This piece joins a spindle motor to its mounting block and carries the motor's front bearing. Datum: the motor housing's front face, forward positive, in mm.

- Housing: 92 outside, bore 74, six M4 threads on 82, first 30° from top; keyway 2.6 wide at the bottom, radius 41.
- Bearing 15 × 32 × 9 at −6 to +3, pushed forward with 80 N. Its nut, 25 across, reaches +10 and has balancing threads at +6.5, to be reached from above.
- Quill flange, 54 across, +10 to +17. The block's face is at +13. Eight M5 screws on 62, first 22.5° from top, reach +3 with 3.5 kN each, all of which must clamp the flange. The block has a 2.6 clocking hole at the bottom, radius 31.
- Cooling sleeve's end at −5.6, sealed by an O-ring 67 × 2. Winding, bore 41, starts at −8.

Cutting fluid reaches the outside. 100 a year.

Everything here must be concentric: housing spigot, bearing seat and flange pilot. I turn the ring from 303 stainless, which needs no paint on its fitted faces, and grind those three with their shoulders: spigot and seat in one holding from behind, then the pilot from in front, set true to them. Each ground diameter has a turned relief 1 mm wide and 0.3 mm deep against its shoulder, where the wheel runs out. In a plain corner the wheel would leave a radius, which can hold the bearing, whose own corner is only 0.3 mm, off its shoulder. The flange pilot, the shortest of the three, keeps 1.5 mm of ground bore between its relief and the chamfer at its mouth.

The spigot is 73.99 mm in the 74 bore. A step of 67 behind it carries the O-ring. The bearing sits in a 38 mm hub that reaches back inside the winding with 1.5 mm clear. A 28 mm shoulder takes the 80 N, and a circlip groove holds the bearing from behind.

In front, a 54 mm recess 2.8 deep takes the flange. The face ends at +12.8, 0.2 short of the block, so the M5 screws clamp only the flange. Their threads are 11.5 deep for 9.8 of screw. The M4 heads sit in counterbores 4.4 mm deep, outside the raised 70 mm face.

Two holes for pressed 2.5 mm dowels clock the ring to housing and block. An M5 hole on top leads to the balancing threads and can be plugged.

The model, in build123d:

```python
"""Adapter ring.

Stations X_... count from the mounting block's front face, forward positive: the housing's front face, the brief's datum, is at -73.
The solid is drawn along Z, forward, from its own rear end, with X upward: the datum is at Z = 10.
"""

from dataclasses import dataclass, field
from math import cos, radians, sin
from build123d import *

EDGE = 0.3  # broken edge
LEAD = 0.5  # lead-in on seats and spigots
PILOT_PLAY = 0.01  # ground pilots and spigots, as H6 on h5
JOURNAL_PRESS = 0.003  # inner rings, which locknuts clamp; each is paired with its journal by the bore marked on it, as the fit adds to the preload
DOWEL_PRESS = 0.02  # reamed under size
RELIEF_W, RELIEF_DEPTH = 1.0, 0.3  # run-out of the grinding wheel at a shoulder
PITCH = {2.5: 0.45, 3: 0.5, 4: 0.7, 5: 0.8}
CLEARANCE = {2.5: 2.9, 3: 3.4, 4: 4.5, 5: 5.5}
COUNTERBORE = {3: 6.2, 4: 7.5}
HANGING = (Align.CENTER, Align.CENTER, Align.MAX)


def polar(radius, angle):
    return radius * cos(radians(angle)), radius * sin(radians(angle))


def bolt_circle(diameter, count, first=0.0):
    return [polar(diameter / 2, first + 360 * k / count) for k in range(count)]


@dataclass
class Turned:
    """Size table of a turned piece. Steps are (diameter, station where it ends), from the rear face forward; a cone has two diameters."""

    rear: float
    outside: list
    inside: list = field(default_factory=list)
    edge: float = EDGE  # chamfer on every outer corner
    leads: dict = field(default_factory=dict)  # other chamfers, by (diameter, station)
    grooves: list = field(default_factory=list)  # (root diameter, from, to)
    recesses: list = field(default_factory=list)  # the same, in the bore

    @property
    def length(self):
        return self.outside[-1][1] - self.rear

    def z(self, station):
        return station - self.rear

    def contour(self, bore=False):
        """(radius, z) along the outside or the bore, with its chamfers."""
        steps, way = (self.inside or [(0, self.outside[-1][1])], -1) if bore else (self.outside, 1)
        sizes = [d if isinstance(d, tuple) else (d, d) for d, _ in steps]
        stations = [self.rear, *(x for _, x in steps)]
        points = []
        for k, (start, end) in enumerate(sizes):
            before = sizes[k - 1][1] if k else start - way * 100
            after = sizes[k + 1][0] if k + 1 < len(sizes) else end - way * 100
            for d, beside, x, inward in ((start, before, stations[k], 1), (end, after, stations[k + 1], -1)):
                rise = way * (d - beside) / 2
                cut = min(self.leads.get((d, x), self.edge), 0.6 * rise) if d and rise > 0 and start == end else 0
                pair = [(d / 2 - way * cut, self.z(x)), (d / 2, self.z(x) + inward * cut)]
                for point in pair[::inward]:
                    if not points or point != points[-1]:
                        points.append(point)
        return points

    def section(self):
        """The half section, ready to be revolved about Z."""
        with BuildSketch(Plane.XZ) as half:
            Polygon(*self.contour(), *reversed(self.contour(bore=True)), align=None)
            for root, start, end in self.grooves:
                with Locations((root / 2, self.z(start))):
                    Rectangle(50, end - start, align=Align.MIN, mode=Mode.SUBTRACT)
            for root, start, end in self.recesses:
                with Locations((0, self.z(start))):
                    Rectangle(root / 2, end - start, align=Align.MIN, mode=Mode.SUBTRACT)
        return half.sketch


@dataclass
class Bearing:
    """Hybrid angular-contact spindle bearing, 15 degrees, class P4, greased for life behind a non-contact seal on each side."""


    series: str
    bore: float
    outer: float
    width: float
    balls: int
    grams: float
    ball: float = 4.8
    race: float = 0.8  # depth of the raceways
    cage: float = 0.8  # its wall
    seal: float = 0.5  # thickness
    seal_gap: float = 0.2  # to the inner ring, and under the face

    @property
    def pitch(self):
        return (self.bore + self.outer) / 2

    @property
    def inner_land(self):
        return self.pitch - self.ball + 2 * self.race

    @property
    def outer_land(self):
        return self.pitch + self.ball - 2 * self.race

    @property
    def journal(self):
        return self.bore + JOURNAL_PRESS


BLOCK_L = 60
TIE_SCREW = 5
TIE_TAP_DEPTH = 11.5
TIE_CIRCLE = 62
TIE_HOLES = bolt_circle(TIE_CIRCLE, 8, 22.5)
DOWEL_D = 2.5
DOWEL_SEAT = 4
BLOCK_DOWEL = (-TIE_CIRCLE / 2, 0)  # clocks the motor on the block
MOTOR = Bearing("7002", 15, 32, 9, 12, 27)
MOTOR_SHOULDER_D = 28
X_FIXED_BEARING = -79
X_FIXED_END = X_FIXED_BEARING + MOTOR.width
QUILL_FLANGE_D = 54
X_QUILL_REAR = -63
CLAMP_GAP = 0.2  # between block and adapter ring, so that all of the tie screws' force clamps the flange
MOTOR_D = 92
X_RING_FRONT = -62
X_HOUSING_FRONT = -73
RING_FACE_D, X_RING_FACE = 70, -BLOCK_L - CLAMP_GAP
JACKET_D = 74
X_SPIGOT = -77
SEAL_STEP_D, SEAL_STEP_L = 67, 1.5  # a step on the spigot for an O-ring against the sleeve's end
X_RING_INSIDE = X_SPIGOT - SEAL_STEP_L
CASE_SCREW = 4
CASE_SINK = 4.4
CASE_CIRCLE = 82
CASE_HOLES = bolt_circle(CASE_CIRCLE, 6, 30)
CASE_DOWEL = (-CASE_CIRCLE / 2, 0)  # clocks the ring in the keyway at the bottom of the housing
BEARING_HUB_D, X_RING_HUB = 38, -83
CIRCLIP_D = 33.7
CIRCLIP_GROOVE_W = 1.3
X_ACCESS, ACCESS_TAP, ACCESS_TAP_DEPTH, ACCESS_SINK = -67, 5, 10, 0.8  # plugged hole over the balancing threads of the motor's front locknut
ADAPTER = Turned(
    X_RING_HUB,
    outside=[(BEARING_HUB_D, X_RING_INSIDE), (SEAL_STEP_D, X_SPIGOT), (JACKET_D - PILOT_PLAY, X_HOUSING_FRONT), (MOTOR_D, X_RING_FRONT), (RING_FACE_D, X_RING_FACE)],
    inside=[(MOTOR.outer, X_FIXED_END), (MOTOR_SHOULDER_D, X_QUILL_REAR), (QUILL_FLANGE_D, X_RING_FACE)],
    edge=LEAD,
    leads={(SEAL_STEP_D, X_RING_INSIDE): EDGE, (QUILL_FLANGE_D, X_RING_FACE): EDGE},
    grooves=[(JACKET_D - 2 * RELIEF_DEPTH, X_HOUSING_FRONT - RELIEF_W, X_HOUSING_FRONT)],
    recesses=[
        (CIRCLIP_D, X_FIXED_BEARING - CIRCLIP_GROOVE_W, X_FIXED_BEARING),
        (MOTOR.outer + 2 * RELIEF_DEPTH, X_FIXED_END - RELIEF_W, X_FIXED_END),
        (QUILL_FLANGE_D + 2 * RELIEF_DEPTH, X_QUILL_REAR, X_QUILL_REAR + RELIEF_W),
    ],
)


def drilled(diameter, depth, lead=0.0):
    """A hole from the current locations downward, with a chamfer at its mouth."""
    Cylinder(diameter / 2, depth, align=HANGING, mode=Mode.SUBTRACT)
    if lead:
        Cone(diameter / 2, diameter / 2 + lead, lead, align=HANGING, mode=Mode.SUBTRACT)


def pilot_depth(size, depth):
    return depth + 3 * PITCH[size]


def tapped(size, depth):
    """A blind metric thread and the tap drill's hole beyond it."""
    drilled(size, depth)
    drilled(size - PITCH[size], pilot_depth(size, depth))


def front_face(z):
    return Plane.XY.offset(z)


def rear_face(z=0.0):
    return Plane((0, 0, z), x_dir=(1, 0, 0), z_dir=(0, 0, -1))


def radial(radius, z, angle=0.0):
    """Tangent plane of a round piece, looking outward."""
    return Plane((*polar(radius, angle), z), x_dir=(0, 0, 1), z_dir=(*polar(1, angle), 0))


with BuildPart() as ring:
    revolve(ADAPTER.section(), Axis.Z)
    with Locations(front_face(ADAPTER.length)):
        with Locations(*TIE_HOLES):
            tapped(TIE_SCREW, TIE_TAP_DEPTH)
    with Locations(front_face(ADAPTER.z(X_RING_FRONT))):
        with Locations(*CASE_HOLES):
            drilled(COUNTERBORE[CASE_SCREW], CASE_SINK)
            drilled(CLEARANCE[CASE_SCREW], X_RING_FRONT - X_HOUSING_FRONT)
    for face, place in ((front_face(ADAPTER.length), BLOCK_DOWEL), (rear_face(ADAPTER.z(X_HOUSING_FRONT)), CASE_DOWEL)):
        with Locations(face.location * Pos(*place)):
            drilled(DOWEL_D - DOWEL_PRESS, DOWEL_SEAT)
    with Locations(radial(MOTOR_D / 2, ADAPTER.z(X_ACCESS))):
        drilled(ACCESS_TAP, ACCESS_TAP_DEPTH, ACCESS_SINK)
        drilled(ACCESS_TAP - PITCH[ACCESS_TAP], MOTOR_D / 2)

result = ring.part
```
